A solar panel has a welded frame of aluminium tube 30 mm deep, with a honeycomb core bonded into most of it. One long member runs between the two end members and closes the core's open edge. Six a year.

- The end members face each other 1,630 mm apart.
- A thin cell-carrying sheet is bonded across the front of the frame, so the member must be flush with it.
- The core butts against one side of the member.
- For launch the panel is clamped at four points. Two lie beside this member, 682 and 748 mm from its middle on opposite sides. At 10 g across the member, each of the two takes 300 N.
- Keep it light, and weldable to the frame.

A straight member between two flat faces is best as a length of tube, sawn square. I take 6063-T6, since it comes as thin box section and welds to the frame.

The length is 1,630 mm. The section is 30 mm deep, to lie flush with the frame, 20 mm wide, and has a 1.5 mm wall.

The core carries most of the clamp load, but I check the tube as if it stood alone. 300 N at 133 mm from the end gives about 40 N m at most. Across its 20 mm width the section has a modulus of 895 mm³, so the stress is 45 MPa, which is comfortable for this alloy.

At 141 mm² the tube weighs about 0.6 kg. It needs no holes for fixing: the welds hold its ends, and the sheet and core are bonded to its plain sides.

It does need a vent. Welded shut at both ends, a plain tube would carry 0.75 litre of air at one bar into space, and that air, heated by the welding, can blow through the last of the weld. So I drill a 3 mm hole at mid-length, through the middle of the 20 mm wall that faces away from the cells. There the hole stays open, and the bending above hardly stresses it.

The part in build123d (millimetres):

```python
"""Panel stringer."""

from build123d import *

PANEL_PITCH = 1750
STILE = (30, 40)
STRINGER = (30, 20)
FRAME_WALL = 1.5
VENT_D = 3
HEAD = 20
PANEL_L = PANEL_PITCH - 2 * HEAD


def hollow(size, wall):
    with BuildSketch() as sketch:
        Rectangle(*size)
        Rectangle(size[0] - 2 * wall, size[1] - 2 * wall, mode=Mode.SUBTRACT)
    return sketch.sketch


STRINGER_HALF = PANEL_L / 2 - STILE[1]

with BuildPart() as stringer:
    extrude(hollow(STRINGER, FRAME_WALL), STRINGER_HALF, both=True)
    with Locations(Plane((-STRINGER[0] / 2, 0, 0), z_dir=(1, 0, 0))):  # vent, through the wall away from the cells only
        Cylinder(VENT_D / 2, 4 * FRAME_WALL, mode=Mode.SUBTRACT)

result = stringer.part
```
